We need the upper rear cross-member of a machine cabinet. It fits between two corner posts 1,200 mm apart, among members 40 mm square. Measure x from its middle, to the right seen from the front.

- Underneath: bearers at x = -490 and 40, 150 N each.
- Front: rails at x = 170 and 385, the second with 200 N.
- On top: a table post at x = 170, 400 N, and a deck from x = 192 rightwards, held by M5 screws at x = 220 and 560 on the centre line.
- Back: a thin panel, held by 4.2 mm tapping screws at x = ±180 and ±540, at mid-height.
- Right through from behind, at x = -435 and -15 and 1 mm below mid-height: M5 cap screws with 8.5 mm heads, and their key.

Indoors, with glue and solvent about. 150 a year.

The members that meet it are 40 mm square, so it is sawn from 40 x 40 x 2 tube in S235, 1,200 long. It is welded into the frame and powder coated with it. If all 900 N stood at mid-span with free ends, the moment would be 900 x 1,200 / 4 = 270 N m. The section modulus is 3.47 cm³, so the stress is 78 MPa, a third of yield.

The holes are drilled in a jig before welding. The back wall gets 3.3 mm pilots for the tapping screws. A 2 mm wall holds only two and a half turns of M5, so the top gets 7 mm holes for rivet nuts. The two 11 mm holes pass through both walls and let an 8.5 mm head through; near mid-height they cost almost no strength.

CAD program (CadQuery, mm):

```python
"""Rear header."""

import cadquery as cq


def pair(half, middle=0):
    return (middle - half, middle + half)


TAPPING_PILOT = 3.3
RIVET_NUT_D = 7
WIDTH = 1280
TUBE, TUBE_WALL, TUBE_R = 40, 2, 4
FRAME_Z1 = 755
LONG_RAIL = WIDTH - 2 * TUBE
HIGH_Z = FRAME_Z1 - TUBE / 2
REAR_SCREWS = (-540, -180, 180, 540)
TABLE_W = 830
TABLE_X = TABLE_W / 2
DECK_SCREW_X = (860, 1200)
Y_BELT = 210
Y_SHAFT_Z = 734


def tube(length):
    """Square tube along x, about its middle."""
    inside = TUBE - 2 * TUBE_WALL
    bore = cq.Workplane().box(length, inside, inside).edges("|X").fillet(TUBE_R - TUBE_WALL)
    return cq.Workplane().box(length, TUBE, TUBE).edges("|X").fillet(TUBE_R).cut(bore)


def from_middle(xs):
    return [x - WIDTH / 2 for x in xs]


back = cq.Workplane("XZ", origin=(0, TUBE / 2, 0))
top = cq.Workplane("XY", origin=(0, 0, TUBE / 2))

rail_screws = (
    back.pushPoints([(x, 0) for x in REAR_SCREWS])
    .circle(TAPPING_PILOT / 2)
    .extrude(TUBE_WALL + 1)
)
deck_screws = (
    top.pushPoints([(x, 0) for x in from_middle(DECK_SCREW_X)])
    .circle(RIVET_NUT_D / 2)
    .extrude(-(TUBE_WALL + 1))
)
# for the belts' tension screws
belt_screws = (
    back.pushPoints([(x, Y_SHAFT_Z - HIGH_Z) for x in from_middle(pair(Y_BELT, TABLE_X))])
    .circle(11 / 2)
    .extrude(TUBE)
)

result = tube(LONG_RAIL).cut(rail_screws).cut(deck_screws).cut(belt_screws)
```
